Design the carrier for the power electronics at the rear of a mobile robot. It is fitted with everything on top, over a steel beam.

- Datum: the beam's centre; x across, y along the robot.
- It stands on six M3 posts at x = -195, 0 and 195, y = ±55.
- The side frames are 452 mm apart, and the beam is 150 mm wide.
- Circuit board, 180 x 104 mm, in the middle: M3 posts at (±85, ±47), and one at (-6, -43) under its large plugs.
- Four boxes, each with two M3 screws: a converter at (-177, -25) and (-103, -25), a diode at (-167, 35) and (-113, 35), a contactor at (112, -15) and (168, -15), fuses at (113, 38) and (167, 38).
- The boxes weigh 0.5 kg together. Plugs are pushed in with 50 N.
- All screws go in from above; there is no reach underneath.
- 100 a year.

Nobody can hold a nut underneath, so the sheet itself has to carry the threads. That sets the thickness: 3 mm gives an M3 screw six turns. I choose 5052 aluminium, which needs no coating indoors, so no paint has to be kept out of thirteen small threads.

The sheet is 410 x 132 mm, enough to leave 10 mm or more outside the posts' centres, and it stays inside the side frames. The six post holes are 3.4 mm clearance holes.

The middle pair of posts halves the span to 195 mm. A plug pushed in with 50 N halfway gives 50 x 195/4 = 2,440 N mm on 198 mm³, or 12 MPa, and a sag of about 0.4 mm. Folded edges would add nothing useful, so the part stays flat: one laser cut, then the threads in a drilling jig.

The model, in FreeCAD:

```python
"""Shelf. z = 0 is its top."""

import FreeCAD as App
import Part
from FreeCAD import Vector


def grid(x, y, x0=0, y0=0):
    """Four points at +-x, +-y from (x0, y0)."""
    return [(x0 + i * x, y0 + j * y) for i in (-1, 1) for j in (-1, 1)]


CLEAR = {2: 2.4, 3: 3.4, 4: 4.5, 5: 5.5, 6: 6.6, 8: 9}
SHELF = (410, 132, 3)
SHELF_SCREWS = grid(195, 55) + [(0, -55), (0, 55)]
CONVERTER_AT = (-140, -25)
CONVERTER_SCREWS = [(-37, 0), (37, 0)]
CONTACTOR_AT = (140, -15)
CONTACTOR_SCREWS = [(-28, 0), (28, 0)]
CHARGE_DIODE_AT = (-140, 35)
CHARGE_DIODE_SCREWS = [(-27, 0), (27, 0)]
BRANCH_FUSES_AT = (140, 38)
BASE_BOARD_SCREWS = grid(85, 47)
BASE_BOARD_REST = (-6, -43)


def spots(points, z=0, at=(0, 0)):
    """Places at the points (x, y) of a level face."""
    return [Vector(at[0] + x, at[1] + y, z) for x, y in points]


def drill(shape, places, d, depth):
    return shape.cut([Part.makeCylinder(d / 2, depth, p - Vector(0, 0, depth)) for p in places])


def slab(w, l, r, z0, z1, at=(0, 0)):
    """A block with rounded upright corners."""
    block = Part.makeBox(w, l, z1 - z0, Vector(at[0] - w / 2, at[1] - l / 2, z0))
    upright = [e for e in block.Edges if e.BoundBox.XLength < 0.01 and e.BoundBox.YLength < 0.01]
    return block.makeFillet(r, upright)


SHELF_UNIT_SCREWS = [p for at, screws in ((CONVERTER_AT, CONVERTER_SCREWS), (CONTACTOR_AT, CONTACTOR_SCREWS), (CHARGE_DIODE_AT, CHARGE_DIODE_SCREWS), (BRANCH_FUSES_AT, CHARGE_DIODE_SCREWS))
                     for p in spots(screws, at=at)]

w, l, t = SHELF
shelf = slab(w, l, 8, -t, 0)
shelf = drill(shelf, spots(SHELF_SCREWS), CLEAR[3], t)
shelf = drill(shelf, SHELF_UNIT_SCREWS, 3, t)
shelf = drill(shelf, spots(BASE_BOARD_SCREWS + [BASE_BOARD_REST]), 3, t)

result = shelf
Part.show(result)
```
